A ceramic burr ring, 29.5 mm across (within 0.1) and 11.5 high, must be centred without play, kept from turning at 1.5 N m and pressed up against the floor of a spice mill's hopper. Heights count from the ring's underside, which has four notches, 4 wide, 1.5 deep and 2.8 high. The hopper has a 33.4 mm bore whose foot is at 8, and two bosses, 5.4 mm across, at radius 20 that end at 6. A screwed-on deck closes against those ends from below, outside radius 17. Depths in the stack scatter by up to 0.24 mm either way. Grounds fall from a 21.2 mm outlet, and for cleaning the part must leave through a 49.4 mm opening. 100,000 a year, dry, up to 40 °C.

Ceramic scatters too much for a plain press fit, so the cup's wall stands clear of both ring and bore. Eight crush ribs inside centre the ring and eight outside centre the cup, each flattened by 0.08 mm.

Four pips on the cup's floor, 0.9 high, press the ring up. They are flattened by 0.3 mm nominally, more than the 0.24 of scatter, so some squeeze always remains. For that the rest must not touch first: the flange stops 0.2 mm below the bore's foot and the cup 0.4 below the floor.

Four keys enter the ring's notches, and two open notches in the flange, 5.6 wide, bear on the bosses: 1500 / 20 / 2 = 38 N each. The flange is 48.4 across, to pass the opening, and the floor's 24 mm hole clears the outlet. Moulded acetal suits the ribs, which must yield without cracking.

The model, in FreeCAD:

```python
"""Burr holder. Cup that centres and keys the burr ring and holds it against the floor of the hopper; z = 0 under the ring"""

from math import radians, tan
import FreeCAD as App
import Part
from FreeCAD import Vector

DRAFT, PLAY = 1, 0.15  # degrees; room a side where pieces only slip together
CRUSH_RIBS, CRUSH_R, CRUSH_H = 8, 0.5, 2.2  # ribs that centre a piece without play
HOLDER_CRUSH = 0.08  # how far each rib is flattened
SEAT_Z = 29
COLLAR_H = 3.5
SCREWS = 2
SCREW_R = 20
BOSS_D = 5.4
RING_R = 14.75
RING_H = 11.5
NOTCHES, NOTCH_W, NOTCH_DEPTH, NOTCH_H, NOTCH_DRAFT = 4, 4, 1.5, 2.8, 5
WALL, HOLDER_R, CUP_R, CUP_MOUTH_R = 1.8, 24.2, RING_R + 0.25, 12  # the holder comes out through the 49.4 mm opening
SOCKET_R, KEY_PLAY, CLAMP_GAP = 16.7, 0.1, 0.2  # the holder stands clear of the hopper, so that only its pips press the ring up
PIPS, PIP_CIRCLE_R, PIP_R, PIP_TIP_R = 4, 14, 0.3, 0.1  # crush pips under the ring, which press it on the floor of the hopper
PIP_H, PIP_CRUSH = 0.9, 0.3  # as moulded, and how far the ring flattens them, with 50 N in all
RING_Z = SEAT_Z - RING_H
DECK_Z = SEAT_Z - COLLAR_H - CLAMP_GAP - WALL
Z_AXIS = Vector(0, 0, 1)


def lean(height, angle=DRAFT):
    """How far a drafted wall moves aside over its height."""
    return height * tan(radians(angle))


def turned(points):
    """Solid of revolution about the z axis, from the (radius, z) corners of its section."""
    corners = [Vector(r, 0, z) for r, z in points]
    return Part.Face(Part.makePolygon(corners + corners[:1])).revolve(Vector(), Z_AXIS, 360)


def polar(shape, count, start=0):
    """Copies of a shape, evenly spaced about the z axis."""
    return [shape.rotated(Vector(), Z_AXIS, start + 360 * i / count) for i in range(count)]


def crush_ribs(reach, side, lead, foot=0):
    """Ribs on z = 0 that reach outward (side 1) or inward (side -1) to that radius, with a lead-in on top; they run down to foot."""
    rib = turned([(0, foot), (CRUSH_R, foot), (CRUSH_R, CRUSH_H), (CRUSH_R / 4, CRUSH_H + lead), (0, CRUSH_H + lead)])
    # Outward ribs start on the -x side, so that the seam of every rib is buried in the wall
    return polar(rib.translated(Vector(CRUSH_R - side * reach, 0, 0)), CRUSH_RIBS, 180 / CRUSH_RIBS)


deck, top, outer_r, floor = DECK_Z - RING_Z, RING_H - 2 * CLAMP_GAP, SOCKET_R - KEY_PLAY, PIP_CRUSH - PIP_H
holder = turned([
    (CUP_MOUTH_R, floor), (CUP_MOUTH_R, floor - WALL), (outer_r - 0.1, floor - WALL), (outer_r, deck), (HOLDER_R - 0.05, deck), (HOLDER_R, deck + WALL),
    (outer_r, deck + WALL), (outer_r - 0.05, top), (CUP_R + lean(top), top), (CUP_R + lean(floor), floor),
])
for r, z, fillet_r in [(outer_r - 0.1, floor - WALL, 1.2), (outer_r, deck, 0.3), (outer_r - 0.05, top, 0.3)]:
    corner = Vector(r, 0, z)
    edges = [e for e in holder.Edges if e.isClosed() and e.Vertexes[0].Point.isEqual(corner, 1e-5)]
    holder = holder.makeFillet(fillet_r, edges)

# Crush ribs, on the ring and in the collar of the hopper
holder = holder.fuse(crush_ribs(RING_R - HOLDER_CRUSH, -1, 2, floor))
holder = holder.fuse([rib.translated(Vector(0, 0, deck + WALL)) for rib in crush_ribs(SOCKET_R + HOLDER_CRUSH, 1, 0.8)])

# Crush pips, as moulded
pip = Part.makeCone(PIP_R, PIP_TIP_R, PIP_H, Vector(PIP_CIRCLE_R, 0, floor))
holder = holder.fuse(polar(pip, PIPS, 180 / PIPS))

# Keys for the ring, and notches for the bosses of the hopper
key_x, key_y = NOTCH_DEPTH - PLAY, NOTCH_W / 2 - PLAY  # half the foot of a key
key_h = NOTCH_H - 2 * PLAY - floor
key_lean = lean(key_h, NOTCH_DRAFT)
key = Part.makeWedge(
    -key_x, 0, -key_y, key_lean - key_y, key_lean - key_x,
    key_x, key_h, key_y, key_y - key_lean, key_x - key_lean,
)  # narrows along y, then stands up
key = key.rotated(Vector(), Vector(1, 0, 0), 90).translated(Vector(RING_R + KEY_PLAY, 0, floor))
keys = polar(key, NOTCHES)

boss_r = BOSS_D / 2 + KEY_PLAY
notch_x, notch_end = SCREW_R - KEY_PLAY, HOLDER_R + 1  # open at the rim
arc = Part.Arc(Vector(notch_x, -boss_r, deck), Vector(notch_x - boss_r, 0, deck), Vector(notch_x, boss_r, deck))
sides = Part.makePolygon([
    Vector(notch_x, boss_r, deck), Vector(notch_end, boss_r, deck),
    Vector(notch_end, -boss_r, deck), Vector(notch_x, -boss_r, deck),
])
notch = Part.Face(Part.Wire([arc.toShape()] + sides.Edges)).extrude(Vector(0, 0, WALL))
notches = polar(notch, SCREWS)

result = holder.fuse(keys).cut(notches).removeSplitter()
Part.show(result)
```
